Needed: the hand of a vertical dial gauge, 30,000 a year.

- It is fixed permanently to a brass hub by a 3.5 mm shank. The hub's 6.6 mm flange lies on the front face.
- The scale's marks run from 32.4 to 41 mm from the axis. The hand must point to a single division, 3.9 mm wide, and be seen from 2 m.
- Its back is 2.4 mm in front of the dial, and the glass is 5.5 mm in front of the dial.
- At rest it lies against a 2.2 mm stop pin 32.2 mm from the axis.
- The hand turns through 265°, so its weight pulls differently at each reading. Only a hairspring holds the gears in touch, with 0.017 N·mm at its weakest. Imbalance should stay below a tenth of that.

Weight is the enemy here, so the hand is 0.4 mm aluminium. The arm is 40.5 mm long and ends 0.5 mm inside the scale's edge. It narrows from 2.4 to 0.6 mm. The tip is still wider than the sheet is thick, so it can be punched.

A fan-shaped tail balances the arm. It is 16.3 mm long and widens to 11 mm, with its area far from the axis where it counts most. It offsets between 85 and 90% of the arm's moment. The remainder is about 0.14 g·mm, or 0.0014 N·mm, some 8% of the spring's weakest torque.

An 8.3 mm boss surrounds the 3.6 mm hole. It leaves over 2 mm of metal for staking and shows as a thin rim around the hub's flange. The whole outline comes from one stamping. Black paint sets it off from a pale dial.

The part in CadQuery (millimetres):

```python
"""Pointer."""

import cadquery as cq

RIVET_PLAY = 0.1
ARM_L = 40.5
ARM_ROOT = 2.4
ARM_TIP = 0.6
BOSS_D = 8.3
FAN_L, FAN_W, FAN_ROOT, FAN_CURVE, FAN_CORNER = 16.3, 11, 2.2, 36, 1.2
POINTER_T = 0.4
HUB_SHANK = 3.5

boss = cq.Workplane("XY").circle(BOSS_D / 2).extrude(POINTER_T)

pointer = (
    cq.Workplane("XY")
    .moveTo(ARM_L, -ARM_TIP / 2)
    .lineTo(ARM_L, ARM_TIP / 2)
    .lineTo(0, ARM_ROOT / 2)
    .lineTo(0, FAN_ROOT / 2)
    .radiusArc((-FAN_L, FAN_W / 2), FAN_CURVE)
    .lineTo(-FAN_L, -FAN_W / 2)
    .radiusArc((0, -FAN_ROOT / 2), FAN_CURVE)
    .lineTo(0, -ARM_ROOT / 2)
    .close()
    .extrude(POINTER_T)
    .edges("|Z and <X")
    .fillet(FAN_CORNER)
    .union(boss)
    .faces(">Z")
    .workplane(origin=(0, 0, 0))
    .hole(HUB_SHANK + RIVET_PLAY)
)

result = pointer
```
